This hub hangs a mower's knife carrier on the engine's crankshaft; we build 600 a year. Take the carrier's top face as datum. The carrier is 6 mm thick, with a 40.4 mm centre hole and four M8 bolts from below on a 60 mm circle, 45° from the key. The shaft is 25 mm, ends 14 above the datum and has an 8 × 7 mm key from 25.5 upward. A pulley rests on the hub 53 above. An M10 bolt with a 38 mm washer pulls the stack together from below with 40 kN. A fixed cover 21 to 23 above has a 50 mm hole. The engine gives 12 N m at 3,000 rpm, and knives strike stones.

The hub is a spacer, a driver and a centring spigot in one, so I turn it from C45 bar and zinc-plate it.

The sleeve is 44 mm across and passes the cover's hole with 3 mm all round. Below the cover it widens to a flange of 80 × 14 mm, 7 mm clear of the cover. The 14 mm gives the M8 threads, tapped right through, ample length without nuts. A 2 mm radius eases the step between sleeve and flange.

The 40 mm spigot is 6 mm long, flush with the carrier's underside. It centres the carrier within 0.2 mm, and the bolt's washer bears on its end at about 69 MPa.

Bore and keyway run through, so the keyway can be broached in one pass. Over the keyway about 6 mm of wall is left in the sleeve and 4 mm in the spigot.

The model, in OpenSCAD:

```openscad
// Blade hub. From the underside of its flange.

$fn = 96;
eps = 0.01;

CRANK_D = 25;
CRANK_KEY = [8, 7, 45];
PULLEY_Z = [129, 149];
CARRIER_Z = 70;
CARRIER_T = 6;
BLADE_HUB_D = 44;
BLADE_FLANGE = [80, 14];
SPIGOT_D = 40;
CARRIER_PCD = 60;
FLANGE_Z = CARRIER_Z + CARRIER_T;

top = PULLEY_Z[0] - FLANGE_Z;
end = CARRIER_Z - FLANGE_Z;
bore = CRANK_D / 2;
flange = BLADE_FLANGE[0];
thick = BLADE_FLANGE[1];
chamfer = 0.5;
root_r = 2;

// From the axis to the floor of the shaft's keyway and to the roof of the hub's (DIN 6885).
function key_depth(shaft, key) =
    let (floor_x = shaft / 2 - key[1] / 2 - 0.5)
    [floor_x, floor_x + key[1] + 0.3];

// Points of an arc from angle a0 to a1.
function arc(centre, r, a0, a1, steps = 24) =
    [for (k = [0:steps])
        let (a = a0 + (a1 - a0) * k / steps)
        centre + r * [cos(a), sin(a)]];

module hub_keyway(shaft, key, z0, z1) {
    translate([0, -key[0] / 2, z0 - eps])
        cube([key_depth(shaft, key)[1], key[0], z1 - z0 + 2 * eps]);
}

// A profile of (radius, z), revolved about the upright axis.
module hub_body() {
    rotate_extrude()
        polygon(concat(
            [
                [bore + chamfer, end],
                [SPIGOT_D / 2 - chamfer, end],
                [SPIGOT_D / 2, end + chamfer],
                [SPIGOT_D / 2, 0],
                [flange / 2 - chamfer, 0],
                [flange / 2, chamfer],
                [flange / 2, thick - chamfer],
                [flange / 2 - chamfer, thick]
            ],
            arc([BLADE_HUB_D / 2 + root_r, thick + root_r], root_r, 270, 180),
            [
                [BLADE_HUB_D / 2, top - chamfer],
                [BLADE_HUB_D / 2 - chamfer, top],
                [bore + chamfer, top],
                [bore, top - chamfer],
                [bore, end + chamfer]
            ]
        ));
}

difference() {
    hub_body();
    hub_keyway(CRANK_D, CRANK_KEY, end, top);
    for (k = [0:3])
        rotate([0, 0, 45 + 90 * k])
            translate([CARRIER_PCD / 2, 0, -eps])
                cylinder(d = 8, h = thick + 2 * eps);  // M8
}
```
